If a robot's control fails, its elbow must be stopped mechanically. This part is fixed in the elbow's rim, and strikes a crush tube at either end of a curved track in the upper arm.

All heights are from the elbow's face, all radii from the joint's axis.
- Elbow: a curved slot at 75.5 mm radius, 4 mm wide and 22 mm deep, 11 degrees to each side of its middle, with round ends. For the first 18 mm down, its inner side is open to the recess of the joint's reducer, whose flange ends at 73 mm radius. The part is glued in.
- Upper arm: its face is 1 mm away. Its track is at 72.5 mm radius, 8 mm wide and 14 mm deep.
- Tubes: 8 mm across, centred 9 mm above the elbow's face, mouths at 73 mm radius. They must be met square, 3.5 degrees to each side of the middle; there they lean 7.7 degrees inward from the tangent. Each is 33 mm long and stands on a steel anvil in the round end of a bay, whose middle lies at 75 mm radius.
- A blow reaches 8 kN, along the track.
- The track must never rub in normal work. 200 a year.

The head has to be short, or it eats into the elbow's travel, and that makes it the most stressed place. It is 7 mm wide and about 8.9 mm long. The tube's middle lies 6 mm above its root, so 8 kN gives roughly 520 MPa in bending. I mill the dog from hardened and tempered 42CrMo4, which bears that.

The foot is a curved blade 3.9 mm thick that fills the slot. Where the slot's inner side is open, its round ends still reach round those of the foot, so that the head's top can lean inward by less than 0.2 mm. The glue keeps the dog from creeping out until the head rubs on the track's floor. The foot's length lies along the blow, which keeps it near 100 MPa.

Head and foot stand at different radii and overlap by only 2.4 mm. A sill 2.5 mm high, longer than the head, ties them together and passes under the tubes with 2 mm to spare.

The head's two faces are cut square to the tubes, to make these fold straight. But a tube is 8 mm across and its middle lies 0.5 mm farther out than that of the 7 mm head. Its outer edge overhangs by 1 mm, and about a seventh of its wall has nothing behind it. Whether it still folds straight must be tried in a press, with a dog against a tube, before the dogs are made in number. The head clears the track by 0.5 mm at each side and at the floor. Zinc plating keeps off rust.

The part in FreeCAD (millimetres):

```python
"""Small stop dog. The joint's axis is z, the elbow's face lies at z = 110, and x runs through the dog's middle."""

import math
import FreeCAD as App
import Part
from FreeCAD import Vector

MILLED_PLAY = 0.12
FOOT_R, FOOT, FOOT_ANGLE, FOOT_DEPTH = 75.5, 4, 11, 22
SILL = 2.5
R, TRACK, DEPTH = 72.5, 8, 14
BAY_R, BAY, ANVIL = 75, 14, 3.5
TUBE_LENGTH, MOUTH_R = 33, 73
HEAD_ANGLE = 3.5
DOG_PLAY = 0.5
FLANGE = 110
JOINT_GAP = 1  # between a housing and the link that it turns

HEAD_WIDTH = TRACK - 2 * DOG_PLAY  # this dog clears its track by DOG_PLAY at each side
ANVIL_FACE = ANVIL - BAY / 2  # behind the middle of the anvil's round back


def polar(r, angle):
    a = math.radians(angle)
    return Vector(r * math.cos(a), r * math.sin(a), 0)


def bay_angle():
    """From a tube's mouth to the middle of its bay's round end."""
    return math.degrees(math.acos((MOUTH_R ** 2 + BAY_R ** 2 - (TUBE_LENGTH + ANVIL_FACE) ** 2) / (2 * MOUTH_R * BAY_R)))


def anvil_place(mouth, side):
    """The middle of a bay's round end, with x towards the tube's mouth."""
    middle = polar(BAY_R, mouth + side * bay_angle())
    return App.Placement(middle, App.Rotation(Vector(1, 0, 0), polar(MOUTH_R, mouth) - middle))


def track_outline(r, width, half):
    inner, outer = r - width / 2, r + width / 2
    end_1 = polar(r, -half) + polar(width / 2, -half - 90)
    end_2 = polar(r, half) + polar(width / 2, half + 90)
    arcs = [
        Part.Arc(polar(outer, -half), polar(outer, 0), polar(outer, half)),
        Part.Arc(polar(outer, half), end_2, polar(inner, half)),
        Part.Arc(polar(inner, half), polar(inner, 0), polar(inner, -half)),
        Part.Arc(polar(inner, -half), end_1, polar(outer, -half)),
    ]
    return Part.Face(Part.Wire([arc.toShape() for arc in arcs]))


def dog_head():
    """Its two faces meet the crush tubes square."""
    head = track_outline(R, HEAD_WIDTH, HEAD_ANGLE + 5)
    for side in (-1, 1):
        tube = Part.makePlane(TUBE_LENGTH, 2 * BAY, Vector(ANVIL_FACE, -BAY, 0))
        head = head.cut(tube.transformed(anvil_place(side * HEAD_ANGLE, side).toMatrix()))
    return head.Faces[0]


def dog_layers():
    """Outline, start and end of a dog's foot, of the sill that ties a narrow head to it, and of the head."""
    step = FLANGE + DOG_PLAY
    foot = track_outline(FOOT_R, FOOT - MILLED_PLAY, FOOT_ANGLE)
    sill = track_outline(R, HEAD_WIDTH, FOOT_ANGLE - 2)
    levels = [FLANGE - FOOT_DEPTH, step, step + SILL, FLANGE + JOINT_GAP + DEPTH - DOG_PLAY]
    return zip((foot, sill, dog_head()), levels, levels[1:])


layers = [shape.translated(Vector(0, 0, start)).extrude(Vector(0, 0, end - start))
          for shape, start, end in dog_layers()]
dog = layers[0].multiFuse(layers[1:]).removeSplitter()

result = dog
Part.show(result)
```
